Two of these conductors, in parallel, are the part that melts in a 250 A, 500 V AC fuse link: they must carry 312 A, open at 400 A with the help of a tin band melted on at mid-length, and break a short circuit with several arcs in series. Each is welded to one side of two blades, 25 x 6 mm with round edges, which stand in line with their ends 39 mm apart and offer 5 mm of lap each. Packed quartz sand surrounds it in a cavity 30 mm wide across the blades' thickness and 38 mm along their width, and it must absorb its own thermal growth between fixed ends; the yearly number is 400,000.

Copper strip of 0.15 mm offers the sand a large surface for its section. At 21 mm wide it fits the blade and leaves sand on every side.

Six rows of 2.2 mm holes at 3 mm pitch leave seven necks of 0.8 mm in each row, with half holes at the edges. A row measures 7 x 0.8 x 0.15 = 0.84 mm², so half of 250 A gives 149 A/mm² there. In a short circuit all six rows melt and share the voltage: 707 V at the peak, or about 118 V an arc. The rows stand 5.6 mm apart, and the tin has its place between the middle two.

Near each blade the strip is cranked 3 mm outwards at 45 degrees. That puts sand on both faces and lets the bends take up growth. A progressive die makes holes, bends and cut-off; round holes and necks wider than the sheet is thick suit it.

The part in CadQuery (millimetres):

```python
"""Element. Laps on x = 0; the necked length is set out into the sand, and the bends take up its growth."""

import math

import cadquery as cq

LUG_SPAN = 62
ROOT_H = 11.5
STRIP_T, STRIP_R, LAP, SET_OUT = 0.15, 0.5, 5, 3
ROWS, ROW_PITCH, NECKS, NECK_PITCH, NECK_HOLE = 6, 5.6, 7, 3, 2.2
STRIP_W = NECKS * NECK_PITCH
ROOT_GAP = LUG_SPAN - 2 * ROOT_H

lap, free, z = STRIP_T / 2, SET_OUT + STRIP_T / 2, ROOT_GAP / 2
bend = z - STRIP_R
miter = STRIP_T / 2 * math.tan(math.radians(45 / 2))

# upper half of each face of the strip, from the end down
back = [(0, z + LAP), (0, bend - miter), (SET_OUT, bend - SET_OUT - miter)]
front = [(STRIP_T, z + LAP), (STRIP_T, bend + miter), (SET_OUT + STRIP_T, bend - SET_OUT + miter)]
outline = (
    back
    + [(x, -h) for x, h in reversed(back)]
    + [(x, -h) for x, h in front]
    + front[::-1]
)

element = (
    cq.Workplane("XZ")
    .polyline(outline)
    .close()
    .extrude(STRIP_W / 2, both=True)
)

# inside of the bends, then outside
element = (
    element.edges("|Y")
    .edges(cq.selectors.BoxSelector((lap, -STRIP_W, -z), (free, STRIP_W, z)))
    .fillet(STRIP_R)
)
element = (
    element.edges("|Y and (<X or >X)")
    .edges(cq.selectors.BoxSelector((-SET_OUT, -STRIP_W, -z), (2 * SET_OUT, STRIP_W, z)))
    .fillet(STRIP_R + STRIP_T)
)

holes = (
    cq.Workplane("YZ")
    .rarray(NECK_PITCH, ROW_PITCH, NECKS + 1, ROWS)
    .circle(NECK_HOLE / 2)
    .extrude(2 * SET_OUT)
)

result = element.cut(holes)
```
